The thrust bearing of a small ball screw needs its outer ring held in an 8 mm aluminium plate. The ring is 19 outside and 13.2 inside, and stands 0.2 proud of the plate's inner face. From the screw axis, the plate extends 13.5 up and 21 to each side; below, the slide's base begins at 18.5.

The screw's 12.4 mm collar turns inside your part. Only 2.7 from the ring, the screw steps up to 16 mm.

Thrust towards the motor is 376 N, and 1,240 N in a stall. This part is also the carriage's end stop: a flat face 42 wide, reaching 16.5 above and below the axis with a 19 mm hole in the middle, can run against it with 1,240 N. Nothing may stand out from the stop face. We need 1,000 a year for indoor use.

The 2.7 mm gap to the screw's step decides the thickness: 2.28 leaves 0.42 of running clearance. Such a thin plate, bent between ring and screws, needs strong steel. I estimate about 380 MPa, still to be tested, so it is 42CrMo4, quenched and tempered to yield at about 900 MPa (soft, it yields little above the estimate), laser cut and blackened.

A 14 mm bore clears the collar by 0.8 and still covers the ring. The body is 32 wide and reaches 17 below the axis, 1.5 short of the base, which gives the carriage a face to meet outside its own 19 mm hole. Above, only a rounded rim follows the ring.

Four M2.5 countersunk screws on a 24 mm circle leave the stop face flush. Two sit just above the axis and two below, since the plate has little metal overhead. At 0.25 N m they clamp with 1.6 to 2 kN, depending on friction. The upper pair is 2.5 from the axis and the lower 10.9, so the upper takes four fifths of the thrust: 306 N of the 376, but 1,010 N in a stall, just over its own 0.8 to 1 kN of clamp. The ring can then lift slightly at the top while the stall lasts; the screws themselves, at some 505 N each, hold.

The model, in build123d:

```python
"""Bearing retainer. A closed plate that lies with z = 0 on the bearing's outer ring, screwed above and below the axis. Its other face is the far stop."""

import math
from build123d import *

CLEARANCE = {2.5: 2.9, 3: 3.4, 5: 5.8}  # through hole for each thread size; this part uses M2.5
FLAT_HEAD, FLAT_HEAD_SUNK = 2.24, 0.05  # ISO 10642: head over thread diameter; its top under the face
RETAINER_W, RETAINER_ABOVE, RETAINER_BELOW, RETAINER_T, RETAINER_R = 32, 6.5, 17, 2.28, 2
RETAINER_BORE, RETAINER_RING_D = 14, 17.6
RETAINER_M = 2.5
RETAINER_CIRCLE = 24
RETAINER_ANGLES = (12, -65)
RETAINER_HOLES = [(side * RETAINER_CIRCLE / 2 * math.cos(a), RETAINER_CIRCLE / 2 * math.sin(a)) for a in map(math.radians, RETAINER_ANGLES) for side in (-1, 1)]


def sink_d(size):
    """The mouth of the countersink for an ISO 10642 screw."""
    return FLAT_HEAD * size + 2 * FLAT_HEAD_SUNK


with BuildPart() as retainer:
    with BuildSketch() as outline:
        with Locations((0, RETAINER_ABOVE)):
            Rectangle(RETAINER_W, RETAINER_ABOVE + RETAINER_BELOW, align=(Align.CENTER, Align.MAX))
        Circle(RETAINER_RING_D / 2)
        fillet(outline.vertices(), RETAINER_R)
        Circle(RETAINER_BORE / 2, mode=Mode.SUBTRACT)
    extrude(amount=RETAINER_T)
    with Locations(*[(x, y, RETAINER_T) for x, y in RETAINER_HOLES]):
        CounterSinkHole(CLEARANCE[RETAINER_M] / 2, sink_d(RETAINER_M) / 2, counter_sink_angle=90)

result = retainer.part
```
